- Turns on a fixed M5x0.5 stainless lead screw and so moves one corner of a pipetting stage. One motor step must move the stage by 1.25 µm.
- Datum: the middle of the 9 mm gap between the stage's two plates.
- A bearing sits in each plate, 4.5 to 9.5 mm from the datum: 8 mm bore, inner ring 10.6 mm outside, outer ring 11 mm inside.
- A GT2 belt, 6 mm wide, runs in the middle of the gap. It comes from a 16-tooth pinion, whose flanges keep it in line. The nut must turn at half the pinion's speed.
- Other moving parts begin 13.5 mm from the axis.
- Load along the axis: 300/4 = 75 N in normal work, 230 x 2π/0.25 x 0.16/4 = 231 N when the motor stalls.
- Greased, 15 to 35 °C, in frequent reversing motion.
- 1200 a year, four to a stage.

Any play between pulley and nut would show up as an error in volume, so both are one piece. It is turned from phosphor bronze, which runs well on a greased stainless screw, and the teeth are then milled.

Half the pinion's speed asks for 32 teeth. The tips measure 19.86 mm, and with the belt's back the radius is 10.7 mm, inside the 13.5 mm available. The toothed face is 7 mm wide, 1 mm more than the belt, and stays 1 mm clear of each plate. It needs no flanges, since the pinion's guide the belt.

A 10 mm collar fills the 9 mm gap and bears on the inner rings only, because the outer rings begin at 11 mm. The journals are 8.005 mm, a light press in the bearings, so the nut cannot shift in them.

The thread runs through all 19 mm, about 38 turns. Even at a stall its flanks carry only 231 / (π x 4.68 x 0.27 x 38) = 1.5 N/mm², which keeps wear low.

CAD program (FreeCAD, mm):

```python
"""Pulley nut."""

import FreeCAD as App
import Part
from FreeCAD import Vector

SPACER_H = 9
BEARING_W = 5
NUT_JOURNAL = 8.005
ROD_D = 5
NUT_TEETH, NUT_D, GROOVE_D, GROOVE_R, NUT_FACE, NUT_COLLAR = 32, 19.86, 1.2, 9.75, 7, 10  # GT2

length = SPACER_H + 2 * BEARING_W

nut = Part.makeCylinder(NUT_D / 2, NUT_FACE, Vector(0, 0, -NUT_FACE / 2))
groove = Part.makeCylinder(GROOVE_D / 2, NUT_FACE + 2, Vector(GROOVE_R, 0, -NUT_FACE / 2 - 1))
nut = nut.cut([groove.rotated(Vector(0, 0, 0), Vector(0, 0, 1), i * 360 / NUT_TEETH)
               for i in range(NUT_TEETH)])

collar = Part.makeCylinder(NUT_COLLAR / 2, SPACER_H, Vector(0, 0, -SPACER_H / 2))
journal = Part.makeCylinder(NUT_JOURNAL / 2, length, Vector(0, 0, -length / 2))
nut = nut.fuse(collar).fuse(journal)

bore = Part.makeCylinder(ROD_D / 2, length + 2, Vector(0, 0, -length / 2 - 1))
nut = nut.cut(bore).removeSplitter()

result = nut
Part.show(result)
```
